Job: close the top of a line-sensor tub slung under a robot's base plate, and keep splashes off the circuit board inside.

Heights are from the board's top face, positions from the tub's centre. The tub is 226 x 50 mm outside, with 4.4 mm corner radii, and its rim stands 8 mm above the board. Two M4 screws come up through tub and board at (±72, -11) and end in threaded spacers whose lower faces are 25 mm above the board. The board has no other fixing, so it must be held down near those screws. A 5 mm cable leaves upward at (0, 15) through a rubber grommet made for a 9 mm hole in a 2.4 mm wall.

The only load is the screws' clamping. Water arrives as drips and mop splashes from the side and above. We need 30 a year.

Water should run off outside the joint, so this is a lid whose rim hangs over the tub's. It reaches down to the board's level and overlaps the tub by 8 mm, with 0.3 mm of play all round.

At 30 a year I print it in PETG, which stands damp. It is printed lying on its top, so walls and bosses rise straight up without supports.

Walls and top are 2.4 mm, which is also what the grommet needs. The whole is 231.4 x 55.4 mm and 25 mm high, filling the space up to the spacers. Two 10 mm bosses run the full height round the screws. They carry the clamping force from the spacers straight to the board, so the thin top isn't bent and the board is pressed down where it needs to be.

The model, in CadQuery:

```python
"""Sensor cover. Its rim hangs over the shroud's, so that splashes run off; its two bosses press the board down."""

import cadquery as cq

LEFT, RIGHT = 1, -1
SIDES = (LEFT, RIGHT)
CLEAR = {3: 3.4, 4: 4.5, 5: 5.5, 6: 6.6, 8: 9, 10: 11}
LINE_SCREWS = 72
LINE_COVER_H = 25
LINE_ROW = 11
GROMMET_D = 9
SHROUD = (226, 50)
SHROUD_WALL = 2.4
SHROUD_PLAY = 0.3
LINE_PLUG = (0, -15)

SHROUD_HOLES = [(s * LINE_SCREWS, -LINE_ROW) for s in SIDES]
GROMMET_AT = (LINE_PLUG[0], -LINE_PLUG[1])

room = [size + 2 * SHROUD_PLAY for size in SHROUD]

pocket = (
    cq.Workplane("XY")
    .rect(*room)
    .extrude(LINE_COVER_H - SHROUD_WALL)
    .edges("|Z")
    .fillet(2 + SHROUD_WALL + SHROUD_PLAY)
)
bosses = (
    cq.Workplane("XY")
    .pushPoints(SHROUD_HOLES)
    .circle(10 / 2)
    .extrude(LINE_COVER_H - SHROUD_WALL)
)

result = (
    cq.Workplane("XY")
    .rect(*(size + 2 * SHROUD_WALL for size in room))
    .extrude(LINE_COVER_H)
    .edges("|Z")
    .fillet(2 + 2 * SHROUD_WALL + SHROUD_PLAY)
    .cut(pocket)
    .union(bosses)
    .faces(">Z")
    .workplane(origin=(0, 0, LINE_COVER_H))
    .pushPoints(SHROUD_HOLES)
    .hole(CLEAR[4], LINE_COVER_H)
    .faces(">Z")
    .workplane(origin=(0, 0, LINE_COVER_H))
    .pushPoints([GROMMET_AT])
    .hole(GROMMET_D, SHROUD_WALL)
)
```
